First gear on the motor of a small toy car, inside a dry, greased gearbox. Two go in each car, 200,000 a year.

Measured along the shaft from the motor's face:
- The shaft is 2 mm in diameter, knurled, and 10 mm long. A boss 8 mm in diameter fills the first 2 mm.
- The driven gear lies from 2.5 to 5.5 mm. It has 47 teeth, module 0.5, 20 degrees, profile shift −0.3, at a centre distance of 14.25 mm.
- A rib of the housing stands at 7.9 mm and can stop the gear from walking off.
- Reduction wanted: 4.7 to 1.
- Torque up to 0.0138 N m, at speeds up to 22,500 rpm, in both directions.
- It should run quietly.

4.7 to 1 on 47 teeth means ten teeth. At that count a standard tooth is undercut at its root, so I shift the profile by +0.3. This matches the driven gear's −0.3 and keeps the centre distance.

Acetal runs quietly and slides well, and moulding makes the teeth without cutting. The load is small: 0.0138 N m at a 2.5 mm pitch radius is 5.5 N, or about 15 MPa at the tooth root over the 3 mm of shared face.

The gear is 5 mm long. That covers the driven gear at both ends, gives more grip on the shaft than 3 mm would, and still fits between boss and rib. The 1.95 mm bore is pressed on the 2 mm shaft, where the knurl bites and carries the torque. A 0.3 mm lead-in starts it straight. About 1 mm of wall remains between bore and tooth root.

The part in build123d (millimetres):

```python
"""Pinion. z = 0 is its end toward the motor, 2.4 mm from the motor's face; +z points to the tip of the shaft."""

import math
from build123d import *

MOTOR_M = 0.5
PINION_Z = 10
FIRST_SHIFT = 0.3
BACKLASH = 0.15  # of the module, a pair
PINION_L = 5
PINION_BORE = 1.95


def slope(degrees):
    return math.tan(math.radians(degrees))


def outline(points, inset=0.0, z=0.0):
    """A closed wire through corners at height z, moved in by inset."""
    if sum(a[0] * b[1] - a[1] * b[0] for a, b in zip(points, [*points[1:], points[0]])) < 0:
        points = points[::-1]
    spots, corners = [Vector(p[0], p[1], z) for p in points], []
    for k, spot in enumerate(spots):
        a, b = (spot - spots[k - 1]).normalized(), (spots[(k + 1) % len(spots)] - spot).normalized()
        turn = math.atan2(a.cross(b).Z, a.dot(b))
        corner = spot + Vector(0, 0, 1).cross(a + b) * (inset / (1 + math.cos(turn)))
        if len(points[k]) < 3:
            corners.append([corner])
            continue
        r = max(points[k][2] - inset * math.copysign(1, turn), 0.2)
        reach = r * math.tan(abs(turn) / 2)
        corners.append([corner - a * reach, corner + (b - a).normalized() * r * (1 / math.cos(turn / 2) - 1), corner + b * reach])
    edges = []
    for before, corner in zip([corners[-1], *corners], corners):
        edges.append(Edge.make_line(before[-1], corner[0]))
        if len(corner) == 3:
            edges.append(Edge.make_three_point_arc(*corner))
    return Wire(edges)


def turned(profile):
    """A profile of (r, z) corners, revolved about z."""
    return Solid.revolve(Plane.XZ * Face(outline(profile)), 360, Axis.Z)


def peg(d, z0, z1, draft=0.6, at=(0, 0), lead=0.0):
    """A round boss or core pin of diameter d at z0, narrowing toward z1; lead is a chamfer that flares at z0."""
    way, r = math.copysign(1, z1 - z0), d / 2
    mouth = [(r + lead, z0), (r - lead * slope(draft), z0 + way * lead)] if lead else [(r, z0)]
    return turned([(0, z0), *mouth, (r - abs(z1 - z0) * slope(draft), z1), (0, z1)]).translate((*at, 0))


def teeth(module, count, z0, z1, shift=0.0, turn=0.0):
    """A toothed disc, 20 degree involute; turn is in pitches, and at 0 a tooth lies on +x."""
    pitch = module * count / 2
    base, root, tip = pitch * math.cos(math.radians(20)), pitch + module * (shift - 1.25), pitch + module * (shift + (0.9 if shift else 1))
    involute = lambda r: math.tan(a := math.acos(min(base / r, 1))) - a
    half = lambda r: module * (math.pi / 2 + 2 * shift * slope(20) - BACKLASH / 2) / (2 * pitch) + involute(pitch) - involute(r)
    at = lambda r, k, side: Vector(r, 0, z0).rotate(Axis.Z, 360 * (k + turn) / count + side * math.degrees(half(r)))
    low, edges = base if base > root + 0.1 else root, []
    for k in range(count):
        for side in (-1, 1):
            edges.append(Edge.make_three_point_arc(*[at(r, k, side) for r in (low, (low + tip) / 2, tip)]))
            if low > root:
                edges.append(Edge.make_line(at(root, k, side), at(low, k, side)))
        edges += [Edge.make_line(at(tip, k, -1), at(tip, k, 1)), Edge.make_line(at(root, k, 1), at(root, k + 1, -1))]
    return Solid.extrude(Face(Wire(edges)), (0, 0, z1 - z0))


with BuildPart() as gear:
    add(teeth(MOTOR_M, PINION_Z, 0, PINION_L, FIRST_SHIFT))
    add(peg(PINION_BORE, 0, PINION_L, 0, lead=0.3), mode=Mode.SUBTRACT)  # pressed on the motor's knurled 2 mm shaft

result = gear.part
```
